Joins a toy's swinging screw arm to its tilting gear. Datum: the arm's pad; z along the axle into the hull; mm.
- Arm: Ø16 socket, 8 deep; pilot holes at y ±19 for 2.6 × 8 tapping screws.
- Hull bush: Ø25, end face z 2.1; gland for a 16 × 1.5 O-ring to z 4; bore Ø16.0–16.3 to z 12.5. Hull wall at z 5.
- Hull stops, on the −x side from z 1, radius 13–24, meet a 7 wide lug at ±22°, 220 N.
- Tilting gear: bore Ø15.5, z 20 to 24.1; there six notches, 1.6 wide, 0.7 deep, radius 4.8–7.2, flanks 20°, at 0, 55, 115, 180, 235, 305°; then bore Ø5.8.
- A spring, inside Ø5.8, presses the gear down: 99 N, 132 lifted 0.7; washer at z 37.2, held by a 2.6 × 12 tapping screw.
- Hold 2 N·m, slip below 4.
- Two Ø1.3 wires pass, leaving sideways below z 20, sealed by a 4 long bung.
- 200,000 yearly; wet.

Bearing, clutch half, stop and wire duct all sit on one line, so one moulding does the lot. Glass-filled PA6 gives the strength.

The dogs fit the gear's notches. With greased flanks (friction 0.1) they lift at 99 N × 6 mm / tan 14.3° = 2.3 N·m and ride out at 3.1. Then 3.1 / 0.006 = 517 N shears six roots of 2.4 × 1.6 mm, at 22 MPa.

A Ø16 spigot fills the arm's socket. The Ø31 flange closes the O-ring's gland, and two 2.4 mm ears take the screws. The stop lug is 7 mm wide and ends 0.7 mm short of the hull wall. It is hollow, to keep its walls even.

The bore is Ø12.6 with a shoulder 8 mm above the pad, where the bung stops. Higher up a 2.9 mm slot lets the wires out. It runs on through the clutch face, between two dogs, so the mould forms it without a slide. A Ø5.6 stem carries spring and washer, with a pilot hole for their screw.

CAD program (build123d, mm):

```python
"""Axle. Z runs along it into the hull; the arm's pad lies at z = 80 here, so the brief's z is 80 less. The wires pass a bung in its bore and leave by a slot in its neck; its stem carries the clutch's spring."""

from math import cos, radians, sin, tan
from build123d import *

WALL = 2
DRAFT = 0.7
PILOT = 2.15
CLEAR = 2.9
TRACK = 104
AXIS_Z = 40
SLOPE = 35
COS, SIN = cos(radians(SLOPE)), sin(radians(SLOPE))
APEX_U = TRACK / COS
APEX_Z = AXIS_Z + APEX_U * SIN
WORM_M = 1.25
WORM_R = 7.6
SECTOR_TEETH = 32
SECTOR_T = 7
ARM_PAD = 80
AXLE_D, AXLE_BORE, FLANGE_D, FLANGE_SCREW_Y, EAR_T = 16, 12.6, 31, 19, 2.4
SPIGOT_U, FLANGE_U, AXLE_TOP, NECK_R, STEM_D = 72, 82, 93.5, 7.7, 5.6
BUNG_U = (84, 88)
HULL_U = 85
BUSH_FLANGE_R = 12.5
LUG_HALF = 3.5
LUG_R = (13.3, 23)
LUG_TOP = 84.3
DOG_ANGLES, DOG_R, DOG_W, DOG_H, DOG_FLANK = (0, 55, 115, 180, 235, 305), (4.8, 7.2), 1.6, 0.7, 20
SPRING_L = 10.8
SPRING_U = 106.4
WASHER_U = SPRING_U + SPRING_L
SECTOR_R = WORM_M * SECTOR_TEETH / 2
WORM_Z = APEX_Z - (SECTOR_R + WORM_R) / COS
SECTOR_U = APEX_U - (APEX_Z - WORM_Z) * SIN
CLUTCH_U = SECTOR_U - SECTOR_T / 2


def rectangle(x0, x1, y0, y1, r=0):
    return [(x0, y0, r), (x1, y0, r), (x1, y1, r), (x0, y1, r)]


def corners(points):
    """For each corner of an outline: its place, the ways to its neighbours, its inward mitre, its radius and whether it is convex."""
    spots = [Vector(p[0], p[1]) for p in points]
    hand = 1 if sum(a.cross(b).Z for a, b in zip(spots, spots[1:] + spots[:1])) > 0 else -1
    for k, p in enumerate(points):
        back, on = spots[k - 1] - spots[k], spots[(k + 1) % len(spots)] - spots[k]
        n1, n2 = (Vector(-v.Y, v.X).normalized() * hand for v in (-back, on))
        yield spots[k], back, on, (n1 + n2) / (1 + n1.dot(n2)), p[2] if len(p) > 2 else 0, on.cross(back).Z * hand > 0


def inset(points, depth):
    return [((at + mitre * depth).X, (at + mitre * depth).Y, r and max(r - depth * (1 if convex else -1), 0.4)) for at, _, _, mitre, r, convex in corners(points)]


def ring(points, z, soft=False):
    """The outline as a wire at height z (or z(y)), its corners rounded; soft corners are parabolic blends of that length."""
    lift = lambda v: Vector(v.X, v.Y, z(v.Y) if callable(z) else z)
    bends = []
    for at, back, on, _, r, _ in corners(points):
        half = radians(back.get_angle(on)) / 2
        reach = r if soft or not r else r / tan(half)
        if soft and r:
            a, b = (at + v.normalized() * min(reach, 0.7 * v.length) for v in (back, on))
            bends.append((lift(a), Edge.make_bezier(lift(a), lift(at), lift(b)), lift(b)))
        elif r:
            reach = min(reach, 0.48 * back.length, 0.48 * on.length)
            a, b = (at + v.normalized() * reach for v in (back, on))
            middle = at + (a + b - at * 2).normalized() * (reach * (1 - sin(half)) / cos(half))
            bends.append((lift(a), Edge.make_three_point_arc(lift(a), lift(middle), lift(b)), lift(b)))
        else:
            bends.append((lift(at), None, lift(at)))
    return Wire([e for (_, bend, end), (start, _, _) in zip(bends, bends[1:] + bends[:1]) for e in (bend, Edge.make_line(end, start)) if e])


def taper(points, z0, z1, draft=DRAFT):
    """The outline at z0, carried to z1 and drawn in by the draft (out, if that is negative)."""
    if not draft:
        return Solid.extrude(Face(ring(points, z0)), (0, 0, z1 - z0))
    return Solid.make_loft([ring(points, z0), ring(inset(points, abs(z1 - z0) * tan(radians(draft))), z1)], ruled=True)


def pin(at, z0, z1, d, draft=0):
    """A round of diameter d at z0 that grows by the draft toward z1."""
    base, high = Plane((*at, z0), x_dir=(1, 0, 0), z_dir=(0, 0, z1 - z0)), abs(z1 - z0)
    return Solid.make_cone(d / 2, d / 2 + high * tan(radians(draft)), high, base) if draft else Solid.make_cylinder(d / 2, high, base)


def seat(at, z0, z1, d, draft=0):
    """A hole with its lead-in at z0."""
    way = 1 if z1 > z0 else -1
    return turned([(0, z0), (d / 2 + 0.3, z0), (d / 2, z0 + 0.4 * way), (d / 2 - abs(z1 - z0) * tan(radians(draft)), z1), (0, z1)]).moved(Pos(*at))


def pilot(at, z0, z1, d=PILOT):
    """The hole in which a tapping screw forms its thread."""
    return seat(at, z0, z1, d, 0.55)


def turned(profile):
    """The outline (r, z, corner radius) turned about Z."""
    return Solid.revolve(Face(ring(profile, 0)).rotate(Axis.X, 90), 360, Axis.Z)


def dogs(more=0.0):
    """The clutch's dogs on the axle's end; grown by more, the notches of the tilting gear (the sector)."""
    dog = taper(inset(rectangle(*DOG_R, -DOG_W / 2, DOG_W / 2), -more), CLUTCH_U, CLUTCH_U + DOG_H + 2 * more, DOG_FLANK)
    return [dog.rotate(Axis.Z, angle) for angle in DOG_ANGLES]


def wire_slot():
    return taper(rectangle(-1.45, 1.45, -9, -3.6), AXLE_TOP + 2.5, CLUTCH_U + 1, -0.6)


r, bore_r, cap = AXLE_D / 2, AXLE_BORE / 2, CLUTCH_U - 2.5
with BuildPart() as axle:
    add(turned([(bore_r + 0.22, SPIGOT_U), (r - 0.5, SPIGOT_U), (r - 0.08, SPIGOT_U + 0.5), (r, ARM_PAD), (FLANGE_D / 2, ARM_PAD), (FLANGE_D / 2 - 0.1, FLANGE_U), (r, FLANGE_U),
                (r - 0.15, AXLE_TOP - 0.6), (NECK_R, AXLE_TOP), (NECK_R - 0.14, CLUTCH_U - 0.3), (NECK_R - 0.3, CLUTCH_U), (STEM_D / 2, CLUTCH_U), (STEM_D / 2 - 0.11, WASHER_U - 0.3),
                (STEM_D / 2 - 0.4, WASHER_U), (0, WASHER_U), (0, cap), (bore_r - 0.65, cap), (bore_r - 0.5, BUNG_U[1]), (bore_r, BUNG_U[1])]))
    add([taper(rectangle(-5.5, 5.5, *sorted((s * (BUSH_FLANGE_R + 0.4), s * (FLANGE_SCREW_Y + 4.5))), 4), ARM_PAD, ARM_PAD + EAR_T, 1) for s in (1, -1)])  # ears
    add(taper(rectangle(-LUG_R[1], -LUG_R[0], -LUG_HALF, LUG_HALF, 0.8), ARM_PAD, LUG_TOP))  # stop lug
    add(taper(inset(rectangle(-LUG_R[1], -LUG_R[0], -LUG_HALF, LUG_HALF, 0.8), WALL), ARM_PAD, LUG_TOP - WALL, 2), mode=Mode.SUBTRACT)
    add(dogs())
    add([pin((0, s * FLANGE_SCREW_Y), ARM_PAD - 1, HULL_U, CLEAR) for s in (1, -1)], mode=Mode.SUBTRACT)
    add([wire_slot(), pilot((0, 0), WASHER_U, CLUTCH_U - 0.3)], mode=Mode.SUBTRACT)

result = axle.part
```
